Axle for a small detent roller on a swinging arm, running dry in vacuum. Datum: the arm's top face, z = 0.

- Arm: 2.66 mm thick, tapped M3 right through.
- On top: a loose spacer, 0.5 mm thick and 4.3 mm outside, then a ball bearing with 3 mm bore, 3 mm width and 7 mm outside. Its inner ring is 4.3 mm across; the outer ring must turn freely.
- Under the arm: a thin jam nut, up to 1.8 mm high. The bridge leaves 2.6 mm below the arm.
- A cover sits at z = 5.3.
- Side load on the roller: about 33 N at most, estimated, at every step.
- Bakeout 130 °C; no thread adhesive.
- 200 a year.

A stock button head would all but touch the bearing's outer ring, so this one is made to fit. The head is 4.3 mm across, the same as the inner ring, and clamps only that ring and the spacer against the arm. At 1.3 mm high it stays 0.5 mm below the cover, and a slot 0.8 mm wide and 0.6 deep drives it.

The 3 mm shank centres the bearing and carries on as the M3 thread. It ends 4.6 mm below the arm's top face, just past the jam nut, which locks it without adhesive, and stays clear of the bridge.

The load acts 2 mm above the arm: 33 × 2 = 66 N·mm on the thread's 2.39 mm core gives about 50 MPa. Aged 17-4PH carries that with a wide margin at every step. The part is turned from bar.

The part in OpenSCAD (millimetres):

```openscad
// Roller screw.

$fn = 96;

EDGE = 0.3;
PIVOT_HEAD_H = 1.3;
PIVOT_THREAD = 4.6;
SLOT_W = 0.8;
SLOT_DEPTH = 0.6;
ROLLER_BORE = 3;
ROLLER_W = 3;
RACE_D = 4.3;
SPACER_T = 0.5;

seat = SPACER_T + ROLLER_W;

// Round rod from z0 to z1, with its lower rim chamfered by bevel.
module rod(d, z0, z1, bevel = 0) {
    rotate_extrude()
        polygon([
            [0, z0],
            [d / 2 - bevel, z0],
            if (bevel > 0) [d / 2, z0 + bevel],
            [d / 2, z1],
            [0, z1]
        ]);
}

module driver_slot(top, width = SLOT_W, depth = SLOT_DEPTH, length = 10) {
    translate([0, 0, top])
        cube([length, width, 2 * depth], center = true);
}

module screw() {
    eps = 0.01;
    difference() {
        union() {
            rod(RACE_D, seat, seat + PIVOT_HEAD_H);  // bears on the inner ring only
            rod(ROLLER_BORE, -PIVOT_THREAD, seat + eps, EDGE);
        }
        driver_slot(seat + PIVOT_HEAD_H);
    }
}

screw();
```
